Users pull this ring off a window robot by hand, wash its cloth and push it back at whatever angle it happens to meet. Make it for hundreds of changes, wet, at 120,000 a year.

Heights are from the glass. The cloth is 3 mm thick when pressed, covers the ring's face and wraps round its edge; its 5 x 1 mm elastic sits at 53.4 mm radius, from 7.5 to 12.5 mm. The next pad's axis is 150 mm away, and the cloth needs 3 mm outside the ring.

The driving wheel has a flat foot at 5 mm height, from 48.8 to 50.4 mm radius, and a rim of 50.8 mm radius that ends at 11 mm. Under it stand 60 pointed teeth, 2 mm wide, from 43.4 to 45.7 mm radius, with tips at 3.5 mm and roots at 6.5 mm. The robot's underside is at 14 mm.

Torque peaks at 1.75 N m. Air must not leak in between wheel and ring, and the cloth must not slip.

Clips that are bent hundreds of times decide the material: PP, moulded.

The base is a flat flange, 2 mm thick, from 46 to 71 mm radius. It has no openings, so the wheel's foot seals on it. A rim up to 7.5 mm gives the cloth an edge to wrap round, and twenty ribs tie it to a collar of 51 mm inner radius that centres the wheel.

Four clips are cut free from the collar by 1.4 mm slots. Their barbs reach 0.5 mm over the wheel's rim. With 1.6 mm thickness and about 6.4 mm length they strain by 1.5 x 1.6 x 0.5 / 6.4² = 3%, which PP stands repeatedly. The barbs' undersides slope so that a pull frees them: they rise 0.45 mm from 50.8 to 50.3 mm radius, and a slide drawn outward would catch there. Four lifters inside the collar, which move 1 mm inward, form these slopes. Slides form the arches in the clips and the gaps in the rim, from 50.8 mm radius outward, so the flange stays whole.

Sixty pointed teeth slip between the wheel's at any angle and carry the torque; at 45 mm radius that is 39 N in all. Forty small studs on the face, in two rows, grip the cloth.

CAD program (FreeCAD, mm):

```python
"""Cleaning ring."""

import math

import FreeCAD as App
import Part
from FreeCAD import Vector

WALL = 2
DRAFT = 0.6
BARB = 0.5
RIB_T = 1.2
CLOTH_T = 3
RING_R, RING_RIM_Z, RING_BORE_R, COLLAR_Z, COLLAR_T = 71, 7.5, 46, 13, 1.6  # under the cloth
STUD_ROWS, STUD_D, STUD_H = (58, 66), 1.2, 1
RING_RIBS, RING_CLIPS, CLIP_W, CLIP_ARCH_W, CLIP_SLOT = 20, 4, 11, 5.4, 1.4
DOGS, DOG_W, DOG_R, DOG_GAP = 60, 2, (44, 45.7), 0.2  # pointed teeth on ring and wheel, which find each other at any angle
LEDGE_Z = CLOTH_T + WALL
WHEEL_R = 50.8
WHEEL_Z = 6.5
WHEEL_RIM_Z = 11


def lean(height, angle=DRAFT):
    return abs(height) * math.tan(math.radians(angle))


def polar(radius, angle):
    return radius * math.cos(math.radians(angle)), radius * math.sin(math.radians(angle))


def face(points):
    return Part.Face(Part.makePolygon(points + points[:1]))


def drafted(xs, ys, root, tip, angle=DRAFT):
    """A strip at height root, drawn up or down to height tip, narrowing by the draft angle."""
    wires = []
    for z, inset in ((root, 0), (tip, lean(tip - root, angle))):
        x1, x2 = xs[0] + inset, xs[1] - inset
        y1, y2 = ys[0] + inset, ys[1] - inset
        wires.append(Part.makePolygon([Vector(x1, y1, z), Vector(x2, y1, z), Vector(x2, y2, z), Vector(x1, y2, z), Vector(x1, y1, z)]))
    return Part.makeLoft(wires, True, True)


def posts(points, root, tip, diameter, angle=DRAFT):
    """Round bosses of that diameter at the tip and wider at the root."""
    wide, narrow = diameter / 2 + lean(tip - root, angle), diameter / 2
    r1, r2 = (wide, narrow) if tip > root else (narrow, wide)
    return [Part.makeCone(r1, r2, abs(tip - root), Vector(x, y, min(root, tip))) for x, y in points]


def turned(profile):
    """Revolves a closed profile of (radius, z) corners about the z axis; a third number rounds that corner."""
    solid = face([Vector(corner[0], 0, corner[1]) for corner in profile]).revolve(Vector(0, 0, 0), Vector(0, 0, 1), 360)
    for r, z, *rounding in profile:
        if rounding:
            edges = [e for e in solid.Edges if isinstance(e.Curve, Part.Circle)
                     and abs(e.Curve.Radius - r) < 1e-5 and abs(e.Curve.Center.z - z) < 1e-5]
            solid = solid.makeFillet(rounding[0], edges)
    return solid


def slab(side, half_width):
    """A closed profile of (x, z) corners, extruded both ways along y."""
    return face([Vector(x, -half_width, z) for x, z in side]).extrude(Vector(0, 2 * half_width, 0))


def about(middle, width):
    return middle - width / 2, middle + width / 2


def around(shape, count, start=0):
    """Copies of a shape, evenly spaced about the z axis."""
    return [shape.rotated(Vector(0, 0, 0), Vector(0, 0, 1), start + 360 * k / count) for k in range(count)]


def dog(rs, root, tip):
    """A tooth between two radii, with a ridge at its tip."""
    eaves = tip + math.copysign(DOG_W / 2, root - tip)
    corners = [(-DOG_W / 2, root), (DOG_W / 2, root), (DOG_W / 2, eaves), (0, tip), (-DOG_W / 2, eaves)]
    return face([Vector(rs[0], y, z) for y, z in corners]).extrude(Vector(rs[1] - rs[0], 0, 0))


def clip_arch():
    """The way under a clip's barb and out through the ring's rim. A lifter forms it inside WHEEL_R, a slide outside; the flange stays whole."""
    side = [(WHEEL_R - 1.5, LEDGE_Z), (WHEEL_R - 1.5, WHEEL_RIM_Z + 0.4), (WHEEL_R - BARB, WHEEL_RIM_Z + 0.4), (WHEEL_R, WHEEL_RIM_Z - 0.05), (WHEEL_R + 0.3, WHEEL_RIM_Z - 0.05), (2 * RING_R, WHEEL_RIM_Z + 2), (2 * RING_R, LEDGE_Z)]
    plan = [(r, CLIP_ARCH_W / 2 + lean(r - WHEEL_R + 2)) for r in (WHEEL_R - 2, 2 * RING_R + 1)]
    plan += [(r, -y) for r, y in plan[::-1]]
    wedge = face([Vector(x, y, CLOTH_T) for x, y in plan]).extrude(Vector(0, 0, 2 * COLLAR_Z - CLOTH_T))
    return slab(side, CLIP_ARCH_W).common(wedge)


seat = WHEEL_R + 0.2
clip = [(seat, LEDGE_Z), (seat + 1.6, LEDGE_Z), (seat + 1.3, COLLAR_Z), (seat + 0.1, COLLAR_Z)]
barb = [(seat + 0.5, WHEEL_RIM_Z - 0.05), (seat + 0.5, COLLAR_Z), (seat + 0.1, COLLAR_Z), (WHEEL_R - BARB, WHEEL_RIM_Z + 0.8), (WHEEL_R - BARB, WHEEL_RIM_Z + 0.4), (WHEEL_R, WHEEL_RIM_Z - 0.05)]
clips = slab(clip, CLIP_W).common(drafted(about(seat, 8), about(0, CLIP_W), LEDGE_Z, COLLAR_Z))
clips = clips.fuse(slab(barb, CLIP_ARCH_W / 2 - 0.2)).removeSplitter()

ring = turned([(RING_BORE_R, CLOTH_T), (RING_R, CLOTH_T, 0.8), (RING_R, LEDGE_Z + 1), (RING_R - 0.05, RING_RIM_Z, 0.6), (RING_R - 1.6, RING_RIM_Z), (RING_R - 1.7, LEDGE_Z),
               (seat + COLLAR_T + 0.1, LEDGE_Z), (seat + COLLAR_T, COLLAR_Z), (seat + 0.6, COLLAR_Z), (seat + 0.1, COLLAR_Z - 0.5), (seat, LEDGE_Z), (RING_BORE_R, LEDGE_Z)])
rib = drafted((seat + 0.8, RING_R - 0.8), about(0, RIB_T), LEDGE_Z, RING_RIM_Z)
ring = ring.multiFuse(around(rib, RING_RIBS, 180 / RING_RIBS)).removeSplitter()
studs = posts([polar(radius, 360 * k / RING_RIBS) for radius in STUD_ROWS for k in range(RING_RIBS)], CLOTH_T, CLOTH_T - STUD_H, STUD_D, 15)  # these drive the cloth
ring = ring.multiFuse(studs).removeSplitter()
tooth = dog((DOG_R[0], RING_BORE_R + 0.8), CLOTH_T, WHEEL_Z - DOG_GAP)
ring = ring.multiFuse(around(tooth, DOGS, 180 / DOGS)).removeSplitter()
slot = drafted(about(seat, 8), about(0, CLIP_W + 2 * CLIP_SLOT), COLLAR_Z, LEDGE_Z)
ring = ring.cut(around(slot, RING_CLIPS)).removeSplitter()
ring = ring.multiFuse(around(clips, RING_CLIPS)).removeSplitter()
ring = ring.cut(around(clip_arch(), RING_CLIPS)).removeSplitter()

result = ring
Part.show(result)
```
